On the back of a 77 g toy car we want a carrier for a feather lure. It also has to prop the car when it lies overturned, so that it can roll back onto its wheels.

Datum: the centre of a flat on the hull's rear slope, whose normal leans 44 degrees back from vertical. The flat is 14 across the car and 12.8 along the slope. From it a vertical socket goes 5.6 down, a rounded slot 5 across the car by 3.4 at its lower end, slightly wider above, and open into the hull below.

The lure weighs 4 g and hangs on a hook 4.4 wide inside, which must swing freely and be easy to catch. Stay within 61 above the datum. A cat pulls with 20 N; the owner plugs the carrier in and out by hand. 200,000 a year.

Propping the car needs a stiff spring and the cat needs something that bends, so the piece is TPU; silicone this thin would fold.

A flared foot of 13.8 x 12.5 sits on the flat. The stem leans back 19 degrees and tapers from 4 to 3, where 20 N makes 20/7.1 = 2.8 MPa. It ends in a ring 21 across, with a cord of 2.5 on which the hook swings. The top is 51 above the datum.

The plug has 0.05 of play a side. A slot of 1.2 parts it into a front and a rear leg, joined again at the tip, and each leg has a bead 0.4 high that snaps behind the socket. By estimate it goes in at 7 N and comes out at 40, but with a spread of 15 to 60, so a loose one may miss the 20 N. That and the righting must be tested. The mould parts in the ring's plane, with slides for the plug.

CAD program (CadQuery, mm):

```python
"""Tail. The owner plugs it in and pulls it out by hand: a slot parts the plug into two legs, which spring in to let their beads pass the socket."""

import math

import cadquery as cq


def way(lean):
    return cq.Vector(-math.sin(math.radians(lean)), 0, math.cos(math.radians(lean)))


DRAFT = 0.6
FOOT_ANGLE = 44
TAIL_LEAN = 19
TAIL_L = 43.6
FOOT_WAY = way(FOOT_ANGLE)
TAIL_WAY = way(TAIL_LEAN)
RING_R, CORD_D, STEM_D = 9.35, 2.5, (4, 3)
PLUG_L, PLUG_W, PLUG_DEPTH, PLUG_PLAY = 5, 3.4, 5.6, 0.05  # the socket, and the plug's play a side
BEAD, BEAD_RAMP, BEAD_LAND, BEAD_L, BEAD_TIP = 0.4, 0.3, 0.3, 3.2, 0.3
PLUG_SLOT, PLUG_SLOT_FROM, PLUG_SLOT_TO = 1.2, 3, 7.8


def oval(length, width, z):
    return cq.Workplane("XY", origin=(0, 0, z)).slot2D(length, width, 90).val()


def tail_slot(extra, top, bottom):
    """The tail's plug or its socket, about the middle of the foot."""
    wide = extra + (top - bottom) * math.tan(math.radians(DRAFT))
    ovals = [oval(PLUG_L + 2 * e, PLUG_W + 2 * e, z) for e, z in ((extra, bottom), (wide, top))]
    return cq.Workplane(obj=cq.Solid.makeLoft(ovals, True))


def foot_plane(along):
    return cq.Plane(origin=FOOT_WAY * along, xDir=(0, 1, 0), normal=FOOT_WAY)


def tail_plane(along, lean=TAIL_LEAN):
    return cq.Plane(origin=TAIL_WAY * along, xDir=(0, 1, 0), normal=way(lean))


def loft(rows):
    return cq.Solid.makeLoft([cq.Wire.makeEllipse(a, b, plane.origin, plane.zDir, plane.xDir) for plane, a, b in rows])


crotch = TAIL_L - RING_R
flare = [(foot_plane(0.45), 6.9, 6.25), (tail_plane(1.3, 42), 4.9, 4.6), (tail_plane(2.3, 36), 3.3, 3.2), (tail_plane(3.8, 27), 2.4, 2.35), (tail_plane(6.5), STEM_D[0] / 2, STEM_D[0] / 2 - 0.01)]
stem = [flare[-1], (tail_plane(crotch - 5), STEM_D[1] / 2, STEM_D[1] / 2 - 0.01)]
fork = [stem[-1], (tail_plane(crotch - 2.8), 1.75, 1.35), (tail_plane(crotch - 1.3), 2.7, 1.15), (tail_plane(crotch + 0.3), 4.6, 0.7)]

tail = cq.Workplane(obj=loft([(foot_plane(0), 6.9, 6.25), flare[0]]))
for rows in (flare, stem, fork):
    tail = tail.union(loft(rows))
tail = tail.union(cq.Solid.makeTorus(RING_R, CORD_D / 2, TAIL_WAY * TAIL_L, way(TAIL_LEAN - 90)))

above_foot = cq.Workplane(foot_plane(0.2)).rect(20, 20).extrude(10)
tail = tail.union(tail_slot(-PLUG_PLAY, 3, -PLUG_DEPTH).cut(above_foot))

# A bead on each leg: a steep ramp, a land and a lead-in
bead = [(-PLUG_PLAY, -PLUG_PLAY, 0), (-PLUG_PLAY, BEAD, BEAD_RAMP), (-PLUG_PLAY, BEAD, BEAD_RAMP + BEAD_LAND), (-BEAD_TIP, -BEAD_TIP, BEAD_L)]
tail = tail.union(cq.Solid.makeLoft([oval(PLUG_L + 2 * ends, PLUG_W + 2 * sides, -PLUG_DEPTH - z) for ends, sides, z in bead], True))

slot = (
    cq.Workplane("XZ")
    .center(0, -(PLUG_SLOT_FROM + PLUG_SLOT_TO) / 2)
    .slot2D(PLUG_SLOT_TO - PLUG_SLOT_FROM, PLUG_SLOT, 90)
    .extrude(PLUG_L, both=True)
)

result = tail.cut(slot)
```
